A servo needs an arm that moves a car's steering link, on either side of the shaft. Heights are in millimetres above the servo's case.

1. Shaft: 25-tooth spline, 5.9 mm over the teeth and 5.3 mm at the roots, from 0.3 to 3.9, with an M3 thread in its end. The arm must sit without play and still come off by hand tools.
2. Link pins need 1.5 mm holes, the outermost about 21 mm from the axis, with shorter settings down to about half.
3. Load: 0.98 N m, or 46 N sideways at the outermost hole.
4. A metal ring, 9.5 mm bore and 1.7 mm high, is pressed on the foot of the hub from below and squeezes it.
5. The screw bears in a washer 8 mm across and 2.7 mm high.
6. Total height: 8.5 at most. Mud and knocks.
7. 30,000 a year.

Beside the hub, 46 N on a 15.5 mm lever bends a section 8.1 mm wide and 2.4 mm thick: 27 MPa. Glass-filled nylon takes that easily, doesn't rust, and is moulded in one shot with its spline.

The two arms taper toward their tips, as the bending does. Each has four holes, at 10.6, 14.1, 17.6 and 21.1 mm.

The spline socket is 3.2 mm deep and moulded on a splined core pin. It can't be parallel: the pressed-on ring closes its mouth. I make it 0.13 mm wide at the mouth and 0.01 mm tight at its floor, so that it should end up snug all along; the fit is to be tried with the ring on. The hub's foot is 9.58 mm across, 0.08 mm over the ring's bore.

On top, a counterbore takes the washer with 0.06 mm all round. The mould parts just under the arms' upper edge.

CAD program (build123d, mm):

```python
"""Horn. z = 0 is the mouth of the spline socket, 0.7 above the servo's case; the mould parts under the arms' upper edge.

SPLINE_TOP, HUB_TOP, HORN_PARTING and the names in _Z are heights from the servo's foot, 38.5 more than those above its case.
"""

import math
from build123d import *

SPLINE_TEETH = 25
SPLINE_D = 5.9
SPLINE_ROOT_D = 5.3
SPLINE_TOP = 42.4
HORN_Z, HUB_Z, ARM_Z, ARM_T, HUB_TOP = 39.2, 41.2, 42.8, 2.4, 45.85
HUB_L, HUB_W, HUB_CORNER_X, HUB_CORNER_Y, HUB_CORNER_R, HUB_DRAFT = 11.2, 11.7, 5.1, 5.0, 0.8, 3
ARM_L, ARM_TAPER, ARM_TIP_R, ARM_EDGE_R = 23.6, 2.8, 3.35, 0.25  # the taper in degrees a side
HORN_PARTING = ARM_Z + ARM_T - ARM_EDGE_R
SPLINE_PRESS, SPLINE_MOUTH_PLAY = 0.01, 0.13
ARM_HOLE_D, ARM_HOLE_FIRST, ARM_HOLE_PITCH, ARM_HOLES = 1.5, 10.6, 3.5, 4
RING_BORE = 9.5
RING_PRESS = 0.08
CUP_D = 8.0
CUP_Z = 43.2
CUP_HOLE = 3.2
UP = (Align.CENTER, Align.CENTER, Align.MIN)


def slope(degrees):
    return math.tan(math.radians(degrees))


def polar(radius, degrees):
    return radius * math.cos(math.radians(degrees)), radius * math.sin(math.radians(degrees))


def level(z):
    return Plane.XY.offset(z)


def spline_outline(z, play=0.0):
    """The 25-tooth servo spline, one tooth on +x."""
    pitch, tip, root = 360 / SPLINE_TEETH, (SPLINE_D + play) / 2, (SPLINE_ROOT_D + play) / 2
    tooth = ((root, -0.4), (tip, -0.13), (tip, 0.13), (root, 0.4))
    with BuildSketch(level(z)) as outline:
        Polygon(*[polar(r, (k + share) * pitch) for k in range(SPLINE_TEETH) for r, share in tooth], align=None)
    return outline.sketch


def discs(z, diameter, *centres):
    with BuildSketch(level(z)) as circles:
        with Locations(*centres):
            Circle(diameter / 2)
    return circles.sketch


def hub_outline(z, inset=0.0):
    """The hub's barrel shape."""
    x, y = HUB_CORNER_X - inset, HUB_CORNER_Y - inset
    with BuildSketch(level(z)) as outline:
        with BuildLine():
            for s in (-1, 1):
                ThreePointArc((s * x, -y), (s * (HUB_L / 2 - inset), 0), (s * x, y))
                ThreePointArc((-x, s * y), (0, s * (HUB_W / 2 - inset)), (x, s * y))
        make_face()
        fillet(outline.vertices(), HUB_CORNER_R)
    return outline.sketch


arm_top, tip_x = ARM_Z + ARM_T - HORN_Z, ARM_L - ARM_TIP_R
dx, dy = polar(ARM_TIP_R, 90 - ARM_TAPER)
with BuildPart() as horn:
    with BuildSketch(level(arm_top)):
        with BuildLine():
            root_y = dy + (tip_x + dx) * slope(ARM_TAPER)
            Line((0, root_y), (tip_x + dx, dy))
            ThreePointArc((tip_x + dx, dy), (ARM_L, 0), (tip_x + dx, -dy))
            Line((tip_x + dx, -dy), (0, -root_y))
            mirror(about=Plane.YZ)
        make_face()
    extrude(amount=-ARM_T, taper=1)
    fillet(horn.faces().sort_by(Axis.Z)[0].edges(), 0.3)
    fillet(horn.faces().sort_by(Axis.Z)[-1].edges(), ARM_EDGE_R)
    narrower = (ARM_Z + ARM_T - HUB_Z) * slope(HUB_DRAFT)
    loft([hub_outline(HUB_Z - HORN_Z, narrower), hub_outline(HORN_PARTING - HORN_Z), hub_outline(HUB_TOP - HORN_Z, 0.02)], ruled=True)
    fillet(horn.faces().sort_by(Axis.Z)[-1].edges(), 0.2)
    Cylinder((RING_BORE + RING_PRESS) / 2, HUB_Z - HORN_Z, align=UP)
    chamfer(horn.edges().group_by(Axis.Z)[0], 0.3)
    # spline socket with its lead-in
    loft([spline_outline(0, play=SPLINE_MOUTH_PLAY), spline_outline(SPLINE_TOP - HORN_Z, play=-SPLINE_PRESS)], ruled=True, mode=Mode.SUBTRACT)
    Cone(SPLINE_D / 2 + 0.15, SPLINE_ROOT_D / 2 - 0.05, 0.5, align=UP, mode=Mode.SUBTRACT)
    with Locations((0, 0, HUB_TOP - HORN_Z)):
        CounterBoreHole(CUP_HOLE / 2, CUP_D / 2 + 0.06, HUB_TOP - CUP_Z)
    holes = [(side * (ARM_HOLE_FIRST + k * ARM_HOLE_PITCH), 0) for side in (-1, 1) for k in range(ARM_HOLES)]
    extrude(discs(arm_top, ARM_HOLE_D, *holes), -ARM_T, mode=Mode.SUBTRACT)

result = horn.part
```
